Under a welding robot's forearm the torch cable lies in a cast groove, 54 mm wide, round at the top and open downward. When the wrist moves, the cable would drop out. Please design the piece that keeps it in and lets it slide and turn.

The datum is the groove's upper centre, which is the forearm's roll axis. Two milled faces flank the groove 2 mm below that axis. They are 50 mm long, and each has an M5 thread, 11.6 mm deep, 33 mm from the centre. The cable is up to 35 mm thick, with a rubber sheath that must not be chafed at the entry or the exit. Its weight and whip pull with 100 N at most. Some spatter gets there, so the piece should be quick to replace from below. One per robot, 300 robots a year.

A half hoop across the open side closes the groove and comes off with two screws. Its inside is a 54 mm bore on the same axis as the groove. The 5.5 mm screw holes let the hoop sit 0.25 mm to either side, and the groove's sides are left as cast, so a step of that size or more can remain along the joint, where either the hoop's edge or the groove's stands proud. Both mouths and the lower outside edges are rounded by 3 mm. A 3 mm chamfer would not spare the sheath: it meets the bore and the end face in corners of 135 degrees, and a cable that leaves at a slant rubs on them. At the joint the hoop's edges are rounded by 1 mm, all round both faces, so that none stands proud and sharp. The forearm's designer is asked to round the groove's two edges that meet them by 1 mm too, along the whole 50 mm of the milled faces; left sharp, they would chafe the sheath wherever they stand proud.

Acetal is slippery against rubber and machines cleanly. At 300 a year a mould would not pay for such a thick piece, so it is milled from planed bar, half from each end.

The hoop is 42 mm long, within the 50 mm faces, and 92 mm wide, which leaves room for the screws beside the bore. Its lowest part is 15 mm thick, ample for 100 N. The lower corners are rounded by 24 mm.

The M5 heads sit in deep counterbores from below, with 10 mm of acetal under them. Short M5 x 20 screws are then enough, and nothing sticks out to catch.

The part in CadQuery (millimetres):

```python
"""Torch guide. A half hoop that keeps the torch cable in the forearm's groove.

x runs along the roll axis from the elbow's axis, so that the hoop's middle lies at x = 630; z points up.
"""

import cadquery as cq

CLEARANCE = {2.5: 2.9, 3: 3.4, 4: 4.5, 5: 5.5, 6: 6.6, 8: 9, 10: 11, 12: 13.5}
COUNTERBORE = {3: 6.5, 4: 8, 5: 10, 6: 11, 8: 15, 12: 21}

TORCH_WAY = 54
GUIDE_X, GUIDE_Z, GUIDE_W, GUIDE_EDGE, GUIDE_JOINT_EDGE = 630, -2, 42, 3, 1
GUIDE = ((-46, GUIDE_Z), (-46, -42), (46, -42), (46, GUIDE_Z))
GUIDE_CORNER = 24
GUIDE_SCREWS = ((0, -33), (0, 33))
SCREW_D, SCREW_SINK = 5, 30

across = cq.Workplane("YZ", origin=(GUIDE_X - GUIDE_W / 2, 0, 0))
torch_way = across.circle(TORCH_WAY / 2).extrude(GUIDE_W)

guide = (
    across.polyline(GUIDE).close().extrude(GUIDE_W)
    .edges("|X and <Z").fillet(GUIDE_CORNER)
    .cut(torch_way)
)

# the mouths are rounded with the outside edges, then the joint faces all round, so that nothing chafes the sheath
guide = guide.faces("|X").edges("not >Z").fillet(GUIDE_EDGE)
guide = guide.faces(">Z").edges().fillet(GUIDE_JOINT_EDGE)

# Clearance holes, with their counterbores
guide = (
    guide.faces("<Z").workplane(origin=(GUIDE_X, 0, 0))
    .pushPoints(GUIDE_SCREWS)
    .cboreHole(CLEARANCE[SCREW_D], COUNTERBORE[SCREW_D], SCREW_SINK)
)

result = guide
```
